- Dry housing for the motor of an underwater thruster. Sea outside at 1.0 MPa; the motor draws 80 W and its heat must reach the water.
- Datum: the open front face, depths inward.
- A barrier cup closes the front: 36 mm spigot with an O-ring at 1.5 to 3.5, M35 x 1 thread to 13.5. It also clamps a duct's collar against the face.
- The collar slips 9 mm over a 40 mm outside; its key is 4.8 wide, 5 long and 0.7 high, on the stalk's side.
- Bearing carrier: 33.5 across, 13.5 to 16.5.
- Stator: 32 across, 20.5 to 40.5; windings 29 across, 17.5 to 43.5.
- Rear bearing: 13 x 4, from 44.5, with a 1 mm wave washer behind.
- A hollow 16 mm stalk with an O-ring enters square to the axis at 58.5 and ends 6 past it. Three 1.4 mm leads go there.
- A tail screw, M8 x 1, locks the stalk; its 20 mm collar with an O-ring seats at 88.8.
- 1,500 a year.

Heat and concentric seats decide this part. I turn it from 6061-T6 and anodise it; the stator is bonded against a 4 mm wall that the sea cools.

The bore only steps down behind the thread: 36, 35, 33.5, 32, 30, then 13 mm. So everything drops in from the front, and all motor seats are bored in one chucking. 0.3 mm is left free behind cup and carrier, so the cup clamps the duct's collar and nothing else.

At the 36 mm seal seat the wall is 2 mm, with a hoop stress of 2 x 20² / (20² - 18²) = 11 MPa. The keyway is only 0.8 deep there, which leaves 1.2 mm and an unbroken bore.

The stalk's socket opens in a 60° cone, 19.6 mm wide, that leads its O-ring in all round the curved skin. Seven 5.5 mm holes ring the rear bearing: one passes the leads and the others save weight. The tail is rounded to 20 mm to meet the screw's collar.

The part in CadQuery (millimetres):

```python
"""Motor can. Its open front face, the datum, lies at z = 37.5; depths run from there toward +z."""

import math
import cadquery as cq

CAN_FACE = 37.5
KEY_WIDTH = 5
KEY_DEPTH = 0.8
KEY_LENGTH = 5
CAN_D, CAN_ROUND, CAN_END, TAIL_D = 40, 109, 126.3, 20
CUP_SEAT_D, CUP_THREAD_D, CUP_END = 36, 35, 51
CARRIER_D, CARRIER_END = 33.5, 54
STATOR_D = 32
STACK = (58, 78)
MOTOR_BEARING = (5, 13, 4)  # 695
REAR_BEARING_Z = 82
MOTOR_SPRING = (12.8, 10.4, 1)  # wave washer behind the rear bearing: outside, bore, fitted height
SPRING_FLOOR = REAR_BEARING_Z + MOTOR_BEARING[2] + MOTOR_SPRING[2]
CAN_SLACK = 0.3  # behind the cup, the carrier and the stalk: the cup clamps only the duct, and the spring keeps the carrier against it
CAN_BORE = [(CUP_SEAT_D + 0.8, CAN_FACE), (CUP_SEAT_D, CAN_FACE + 1.1), (CUP_SEAT_D, 42.5), (CUP_THREAD_D, 43), (CUP_THREAD_D, CUP_END + CAN_SLACK), (CARRIER_D, CUP_END + CAN_SLACK),
            (CARRIER_D, CARRIER_END + CAN_SLACK), (STATOR_D + 0.6, CARRIER_END + CAN_SLACK), (STATOR_D, CARRIER_END + CAN_SLACK + 0.3), (STATOR_D, STACK[1]), (30, STACK[1]), (30, REAR_BEARING_Z),
            (MOTOR_BEARING[1] + 0.6, REAR_BEARING_Z), (MOTOR_BEARING[1], REAR_BEARING_Z + 0.3), (MOTOR_BEARING[1], SPRING_FLOOR)]
CAN_RELIEF_D, CAN_RELIEF_Z, CAN_RELIEF_WIDTH = CUP_THREAD_D + 0.2, 49.4, 1.6 + CAN_SLACK
STALK_Z, STALK_D, STALK_PAST = 96, 16, 6  # the stalk enters the can from -x and ends past its axis
STALK_LEAD_IN_D, STALK_LEAD_IN_POINT = 19.6, 60  # a cone, deep enough to take the O-ring in all round the socket's saddle
TAIL_SEAL = (11.5, 1.2)  # seat of the O-ring under the tail screw's collar: diameter, depth
TAIL_THREAD_D, TAIL_THREAD_PITCH, TAIL_THREAD_Z0, TAIL_THREAD_Z1 = 8, 1, 102.5, 117
TAIL_DRILL_D = TAIL_THREAD_D - TAIL_THREAD_PITCH
TAIL_DRILL_END = TAIL_THREAD_Z0 - 3 * TAIL_THREAD_PITCH  # drilled three pitches deeper than the thread
TAIL_HOLE = [(TAIL_SEAL[0], CAN_END), (TAIL_SEAL[0], CAN_END - TAIL_SEAL[1]), (TAIL_THREAD_D + 0.2, CAN_END - TAIL_SEAL[1]), (TAIL_THREAD_D + 0.2, TAIL_THREAD_Z1),
             (TAIL_THREAD_D, TAIL_THREAD_Z1), (TAIL_THREAD_D, TAIL_THREAD_Z0), (TAIL_DRILL_D, TAIL_THREAD_Z0), (TAIL_DRILL_D, TAIL_DRILL_END)]
LEAD_X = 12.2  # the phase leads pass beside the rear bearing, in the first of seven holes that lighten the tail
TAIL_HOLLOW_D, TAIL_HOLLOW_DEPTH = 5.5, 28
LEAD_TURN_D, LEAD_TURN_DEPTH = 12, 6.2


def tip(d, point=118):
    """The length of a drill's point."""
    return d / 2 / math.tan(math.radians(point / 2))


def turned(profile, end):
    """A solid turned about z from its diameters and heights; it meets the axis at the height end."""
    points = [(0, profile[0][1]), *((d / 2, z) for d, z in profile), (0, end)]
    return cq.Workplane("XZ").polyline(points).close().revolve(360, (0, 0, 0), (0, 1, 0))


can = (
    cq.Workplane("XZ")
    .moveTo(0, CAN_FACE)
    .lineTo(CAN_D / 2 - 0.4, CAN_FACE)
    .lineTo(CAN_D / 2, CAN_FACE + 0.4)
    .lineTo(CAN_D / 2, CAN_ROUND)
    .radiusArc((TAIL_D / 2, CAN_END), -CAN_D / 2)
    .lineTo(0, CAN_END)
    .close()
    .revolve(360, (0, 0, 0), (0, 1, 0))
)
can = can.cut(turned(CAN_BORE, SPRING_FLOOR))
can = can.cut(cq.Workplane("XY", origin=(0, 0, CAN_RELIEF_Z)).circle(CAN_RELIEF_D / 2).extrude(CAN_RELIEF_WIDTH))

# socket of the stalk
stalk_end = STALK_PAST + CAN_SLACK
can = can.cut(cq.Workplane("YZ", origin=(stalk_end, 0, STALK_Z)).circle(STALK_D / 2).extrude(-CAN_D))

# keyway
can = can.cut(
    cq.Workplane("YZ", origin=(-CAN_D / 2, 0, CAN_FACE))
    .slot2D(2 * KEY_LENGTH + KEY_WIDTH, KEY_WIDTH, 90)
    .extrude(KEY_DEPTH)
)

can = can.cut(turned(TAIL_HOLE, TAIL_DRILL_END - tip(TAIL_DRILL_D)))

stalk_lead_in = (
    cq.Workplane("XZ", origin=(-CAN_D / 2, 0, STALK_Z))
    .polyline([(0, 0), (0, STALK_LEAD_IN_D / 2), (tip(STALK_LEAD_IN_D, STALK_LEAD_IN_POINT), 0)])
    .close()
    .revolve(360, (0, 0, 0), (1, 0, 0))
)
can = can.cut(stalk_lead_in)

lead_turn = (
    cq.Workplane("XZ", origin=(stalk_end, 0, STALK_Z))
    .polyline([(0, 0), (0, LEAD_TURN_D / 2), (LEAD_TURN_DEPTH, LEAD_TURN_D / 2), (LEAD_TURN_DEPTH + tip(LEAD_TURN_D), 0)])
    .close()
    .revolve(360, (0, 0, 0), (1, 0, 0))
)
can = can.cut(lead_turn)

hollow_end = REAR_BEARING_Z + TAIL_HOLLOW_DEPTH
tail_hollow = turned(
    [(TAIL_HOLLOW_D, REAR_BEARING_Z), (TAIL_HOLLOW_D, hollow_end)], hollow_end + tip(TAIL_HOLLOW_D)
).translate((LEAD_X, 0, 0))
for angle in (0, 32, -32, 74, -74, 106, -106):
    can = can.cut(tail_hollow.rotate((0, 0, 0), (0, 0, 1), angle))

result = can
```
